- Fixed pivot on which a slotted steel arm slides and turns. A table has four, so four a year: two for a braked tabletop, two for doors.
- Datum: the face of the 18 mm spruce board that it stands on. An M5 bolt comes through the board from behind and runs on past the post.
- Arm: 2 mm thick, slot 8.2 mm wide, near face 10 mm from the datum. A nylon washer, 1.6 mm thick with an 8.4 mm bore, lies under it.
- Tabletop: a second such washer lies over the arm, and a spring must squeeze the whole stack.
- Doors: a plain M6 washer and a lock nut close the end, and the arm must stay free.
- Side load at the arm: 64 N at most from the tabletop's weight. The far end of the slot is also the stop for the tabletop and the doors. A push of 50 N on an open door's knob, 172 mm from the hinge, meets an arm that pulls 47 mm from it: 50 x 172 / 47 = 183 N.

One post can serve both uses if its journal has the right length. The arm and one nylon washer take 3.6 mm, and with the second washer 5.2 mm. I make the journal 4.6 mm long. On a door the plain washer lands on its end and leaves the arm 1 mm of play; on the tabletop the stack stands 0.6 mm proud, so the spring squeezes it.

The shoulder is 8.4 mm high, which with the washer sets the arm at 10 mm. The journal is 8 mm in diameter, for the slot.

The soft board settles the foot. The door's stop is the worst case: 183 N at 11 mm gives 2.01 N m, and a 30 mm foot turns that into 2.01 / 0.015 = 134 N on the bolt. Under an 18 mm washer at the bolt's head that is 0.6 N/mm², and spruce takes about 2 across its grain.

I turn it from free-cutting brass C360 and tap it M5 right through in one chucking, then face the back. The thread locks the post to the board, whatever the nut in front does.

The part in CadQuery (millimetres):

```python
"""Stay post."""

import cadquery as cq

BOX_IN = 276
STAY_Y = 266
POST_D = 30
POST_JOURNAL = (8, 4.6)
POST_THREAD = 5
NYLON_T = 1.6
POST_L = BOX_IN - STAY_Y - NYLON_T


post = (
    cq.Workplane("XY")
    .circle(POST_D / 2)
    .extrude(POST_L)
    .faces(">Z")
    .workplane()
    .circle(POST_JOURNAL[0] / 2)
    .extrude(POST_JOURNAL[1])
    .faces(">Z")
    .edges()
    .chamfer(0.3)
    .faces(">Z")
    .workplane()
    .hole(POST_THREAD)
)

result = post
```
